This is a trim fin that stands out from the black wall beside a robotic mower's camera, on the left, sloping 12.5° down toward the nose; it has no work but to look crisp and survive a 30 N knock by hand at its tip, outdoors. Measured forward from the rear end of the rear slot and outward from the machine's centre line, the 3 mm wall has two slots, one from 0 to 18.3 mm, a notch about 4 mm deep in its top edge that the hood covers, one from 37 to 50.3 mm and 3.9 mm high, and its outer face lies at 110 mm at the start of the first, bends round a 44 mm radius, and lies at 94 and 80 mm at the two ends of the second. The wall leans in by 1.5° toward its top. The yearly need is 30,000, and no fastener may show.

With no visible fastener allowed, the fin plugs into the wall and is glued. It is one ASA moulding, 3.6 mm thick, coloured through. Two tongues, 18 and 13 mm wide, pass the slots with about 0.15 mm of play at each end and give the glue its grip. The inner edge follows the wall's bend with a 0.1 mm gap.

The tip stands about 40 mm out, so a 30 N knock gives 30 × 40 / 67 mm³ = 18 MPa if both tongues share it. The front one alone would see 43 MPa, close to ASA's limit, so the glue must spread the load. The rear slot is open at the top, so under a knock from above only the glue makes the rear tongue take its share. The edge has a crease 1.2 mm from one face, and both faces draw in from it. That makes the fin look thinner than it is, and the mould parts on the crease, where its line can't be seen. Along the inner edge and the tongues, which are widest at the upper face, the parting line climbs to that face.

The model, in FreeCAD:

```python
"""Left fin. x runs forward along its slope, and the rear slot begins at x = 298.85; y runs outward from the machine's centre line; z = 0 is the lower face. The cowl is the black wall."""

import math
import FreeCAD as App
import Part
from FreeCAD import Vector

DRAFT = 1.5
COWL_Z = 150
POD_X = 385
TAIL_X = -171
COWL_Y = 139
COWL_KINK, COWL_CORNER = (55, COWL_Y), (324, 108)
COWL = [(POD_X, 66, 8), (356, 73, 12), (*COWL_CORNER, 45), (*COWL_KINK, 120), (TAIL_X, COWL_Y, 85)]
FIN = [(284, 108, 0), (322, 98, 0), (346, 74, 0), (354, 82, 2), (359, 129, 12), (286, 115, 2)]
FIN_AT, FIN_SLOPE, FIN_T = (288, 202.2), 12.5, 3.6
FIN_TENONS = [(299, 317, 99, 113, 7), (336, 349, 72, 97, FIN_T)]  # x and y of the tongues that pass the cowl's wall; the last number is for cutting the slots in the wall, and isn't used here


def tan(degrees):
    return math.tan(math.radians(degrees))


def both(half):
    """A whole outline from its left half, which runs from front to rear."""
    return [*half, *((x, -y, r) for x, y, r in reversed(half) if y)]


def box(x0, x1, y0, y1, r=0):
    return [(x0, y0, r), (x1, y0, r), (x1, y1, r), (x0, y1, r)]


def shifted(corners, off):
    """Corners (x, y, radius), counter-clockwise, moved outward by off."""
    out, points = [], [Vector(x, y, 0) for x, y, _ in corners]
    for k, (p, (_, _, r)) in enumerate(zip(points, corners)):
        a, b = (p - points[k - 1]).normalize(), (points[(k + 1) % len(points)] - p).normalize()
        q = p + Vector(a.y + b.y, -a.x - b.x, 0) * (off / (1 + a.dot(b)))
        out.append((q.x, q.y, r and max(r + off * math.copysign(1, a.cross(b).z), 0.3)))
    return out


def outline(corners, z, off=0):
    """A closed wire of lines and corner arcs, at height z."""
    corners = shifted(corners, off)
    points, turns = [Vector(x, y, z) for x, y, _ in corners], []
    for k, (p, (_, _, r)) in enumerate(zip(points, corners)):
        a, b = (points[k - 1] - p).normalize(), (points[(k + 1) % len(points)] - p).normalize()
        half = math.acos(a.dot(b)) / 2
        turns.append((p + a * (r / math.tan(half)), p + (a + b).normalize() * (r / math.sin(half) - r), p + b * (r / math.tan(half))) if r else (p,))
    edges = []
    for turn, following in zip(turns, turns[1:] + turns[:1]):
        if len(turn) > 1:
            edges.append(Part.Arc(*turn).toShape())
        edges.append(Part.LineSegment(turn[-1], following[0]).toShape())
    return Part.Wire(edges)


def stack(corners, *levels):
    """A solid through one outline at several levels (z, outward offset)."""
    return Part.makeLoft([outline(corners, z, off) for z, off in levels], True, True)


def drafted(corners, z0, z1, off=0, draft=DRAFT):
    """The outline holds at z0, and narrows toward z1."""
    return stack(corners, (z0, off), (z1, off - abs(z1 - z0) * tan(draft)))


def cowl_body(off, z0=COWL_Z, z1=290):
    return stack(both(COWL), *((z, off - (z - COWL_Z) * tan(DRAFT)) for z in (z0, z1)))


FINS = App.Placement(Vector(0, 0, FIN_AT[1]), App.Rotation(Vector(0, 1, 0), FIN_SLOPE), Vector(FIN_AT[0], 0, 0))

fin = stack(FIN, (0, -1), (FIN_T / 3, 0), (FIN_T, -1.4))
fin = fin.cut(cowl_body(0.1).transformed(FINS.inverse().toMatrix()))
fin = fin.fuse([drafted(box(*tongue, 1), FIN_T, 0) for *tongue, _ in FIN_TENONS]).removeSplitter()

result = fin
Part.show(result)
```
